Needed: 300 a year of the right-hand side frame of a small router's gantry. Positions are back and up from the middle of its lowest row of three M5 screws, which are 25 mm apart. It stands on a ledge 6 below that row, with 4 mm dowels at ±42. A lapped leg may instead hold it from outside, by dowels at (±42, 16) and M5 bolts at (±16, 28). On the inner face, two 12 mm guide rods end at (43, 194) and (43, 314), each drawn in by an M5 screw from outside. A NEMA 23 motor sits outside at (43, 254): 38.1 mm pilot, holes on a 47.14 square, coupling 17 mm across. A beam bracket takes M3 screws inside at (69, 196) and (69, 208), and a cable clip goes on the rear edge, held by an M3 screw 71 up. Cutting pushes it sideways with 15 N at the motor's height.

Two faces and two edges need features, and the load is small, so I rout it from 15 mm PVC sheet and turn it over once. The three holes in its edges are drilled afterwards, with the plate clamped on edge. At the row of three holes the section is 97.5 x 15, and 15 N at 254 mm gives 3,810 / 3,656 = 1.0 N/mm². Strength is ample; sideways flex is the price of the plastic.

The foot is 110 mm wide, to take the dowels at ±42. Above it the column narrows to 80 mm and steps back, so that rods and motor lie near its middle. Large radii at the step and the knee spread the stress.

The rods sit in blind seats 5 mm deep, with clearance holes behind them for their screws. On the outer face a 38.2 mm recess centres the motor, and a 20 mm hole passes the coupling. The motor's and bracket's screws go into tapped through holes; the clip's hole is blind, in the rear edge.

The part in build123d (millimetres):

```python
"""Right upright. x runs back and y up; the middle of the lowest row of screws lies at (0, 154), and the inner face at z = 0."""

from build123d import *

RIGHT = (1, 0, 0)
FRONT = (0, -1, 0)
UP = (0, 0, 1)
DOWN = (0, 0, -1)
BELOW = (Align.CENTER, Align.CENTER, Align.MAX)
SIDES = (-1, 1)
PLATE = 15  # rigid PVC sheet of the frame
CORNER_R = 6
LEAD_IN = 0.5
PITCH = {3: 0.5, 4: 0.7, 5: 0.8, 6: 1, 8: 1.25, 10: 1.5}
CORE = {3: 2.5, 4: 3.3, 5: 4.2, 6: 5, 8: 6.8, 10: 8.5}
CLEAR = {3: 3.4, 4: 4.5, 5: 5.5, 6: 6.6, 8: 9, 10: 10.2}
TAP_DEPTH = {3: 10, 4: 13, 5: 15}
DOWEL_D = 4
DOWEL_HOLE_DEPTH = 8.5
ROD_D, ROD_SEAT = 12, 5  # the rods' ends lie in blind seats
MOTOR_HOLES = 47.14
MOTOR_PILOT_D = 38.1
PILOT_PLAY, PILOT_SEAT_DEPTH = 0.1, 2.5
PASSAGE_D = 20  # clears the coupling
FOOT_L = 110
FOOT_R = 4
ROW_PITCH, ROW_EDGE = 25, 6
ROW = (-ROW_PITCH, 0, ROW_PITCH)  # the three screws of the lowest row
UPRIGHT_ROW = 154
BOLT_ROW = 182
UPRIGHT_BOTTOM = UPRIGHT_ROW - ROW_EDGE
GANTRY_DOWELS, LEDGE_DOWEL_SHORT = (-42, 42), 2  # the ledge takes so much less than half a dowel
HIGH_DOWELS_Z = 170
BOLT_COLUMNS = (-16, 16)
UPRIGHT_KNEE, UPRIGHT_STEP, UPRIGHT_TOP = 205, 232, 492
COLUMN_FRONT, COLUMN_REAR = 13, 93  # behind the middle screw of the lowest row
X_OFFSET, X_Z, X_ROD_PITCH = 43, 408, 120
X_RODS_Z = (X_Z - X_ROD_PITCH / 2, X_Z + X_ROD_PITCH / 2)
BEAM_T = 10
BEAM_Z = 356
BEAM_FRONT = COLUMN_REAR - BEAM_T
ANGLE_UPRIGHT_HOLES = [(14, -6), (14, 6)]
LEAD_CLIP_Z = 225


def place(x, y, z, way=UP, side=None):
    """A location whose z points along way and whose x points along side."""
    return Plane(origin=(x, y, z), x_dir=side, z_dir=way).location


def grid(pitch_x, pitch_y, x=0, y=0):
    return [(x + a * pitch_x / 2, y + b * pitch_y / 2) for a in SIDES for b in SIDES]


def on(z, spots):
    return [(x, y, z) for x, y in spots]


def outline(*corners):
    """A polygon from corners (x, y) or (x, y, radius)."""
    area = sum(a[0] * b[1] - b[0] * a[1] for a, b in zip(corners, corners[1:] + corners[:1]))
    with BuildSketch() as shape:
        Polygon(*[c[:2] for c in corners[::1 if area > 0 else -1]], align=None)
        for x, y, r in (c for c in corners if len(c) == 3):
            fillet(shape.vertices().sort_by_distance((x, y, 0))[0], r)
    return shape.sketch


def drill(points, d, depth, way=UP):
    with Locations(*[place(*p, way) for p in points]):
        Cylinder(d / 2, depth, align=BELOW, mode=Mode.SUBTRACT)


def tap_through(points, m, depth=PLATE, way=UP):
    drill(points, m, depth, way)


def tap_blind(points, m, way=UP, depth=None):
    depth = depth or TAP_DEPTH[m]
    drill(points, m, depth, way)
    drill(points, CORE[m], depth + 3 * PITCH[m], way)


def seat(points, d, depth, way=UP):
    """A bore that fits, with its lead-in."""
    with Locations(*[place(*p, way) for p in points]):
        Cylinder(d / 2, depth, align=BELOW, mode=Mode.SUBTRACT)
        Cone(d / 2 - LEAD_IN, d / 2 + LEAD_IN, 2 * LEAD_IN, align=BELOW, mode=Mode.SUBTRACT)


def dowel_holes(points, way, depth=DOWEL_HOLE_DEPTH):
    seat(points, DOWEL_D, depth, way)


def rod_seats(spots, face, way):
    seat(on(face, spots), ROD_D, ROD_SEAT, way)
    drill(on(face, spots), CLEAR[5], PLATE, way)


def motor_seat(x, y, face, way):
    """Takes a NEMA 23 flange, and lets its coupling through."""
    seat([(x, y, face)], MOTOR_PILOT_D + PILOT_PLAY, PILOT_SEAT_DEPTH, way)
    drill([(x, y, face)], PASSAGE_D, PLATE, way)
    tap_through(on(PLATE, grid(MOTOR_HOLES, MOTOR_HOLES, x, y)), 5)


def ledge_fixing(row):
    """The row of three screws, and two dowel holes in the edge below it."""
    drill([(x, row, PLATE) for x in ROW], CLEAR[5], PLATE)
    dowel_holes([(x, row - ROW_EDGE, PLATE / 2) for x in GANTRY_DOWELS], FRONT, DOWEL_HOLE_DEPTH + LEDGE_DOWEL_SHORT)


def upright_blank(inner_face, inward, outward):
    extrude(outline((-FOOT_L / 2, UPRIGHT_BOTTOM, FOOT_R), (FOOT_L / 2, UPRIGHT_BOTTOM, 10), (COLUMN_REAR, UPRIGHT_KNEE, 30),
                    (COLUMN_REAR, UPRIGHT_TOP, 12), (COLUMN_FRONT, UPRIGHT_TOP, 12), (COLUMN_FRONT, UPRIGHT_STEP, 20),
                    (-FOOT_L / 2, UPRIGHT_STEP, CORNER_R)), PLATE)
    rod_seats([(X_OFFSET, z) for z in X_RODS_Z], inner_face, inward)
    ledge_fixing(UPRIGHT_ROW)
    dowel_holes([(x, HIGH_DOWELS_Z, PLATE - inner_face) for x in GANTRY_DOWELS], outward)
    drill([(x, BOLT_ROW, PLATE) for x in BOLT_COLUMNS], CLEAR[5], PLATE)
    tap_through([(BEAM_FRONT - a, BEAM_Z + h, PLATE) for a, h in ANGLE_UPRIGHT_HOLES], 3)


with BuildPart() as upright:
    upright_blank(0, DOWN, UP)
    motor_seat(X_OFFSET, X_Z, PLATE, UP)
    tap_blind([(COLUMN_REAR, LEAD_CLIP_Z, PLATE / 2)], 3, RIGHT)

result = upright.part
```
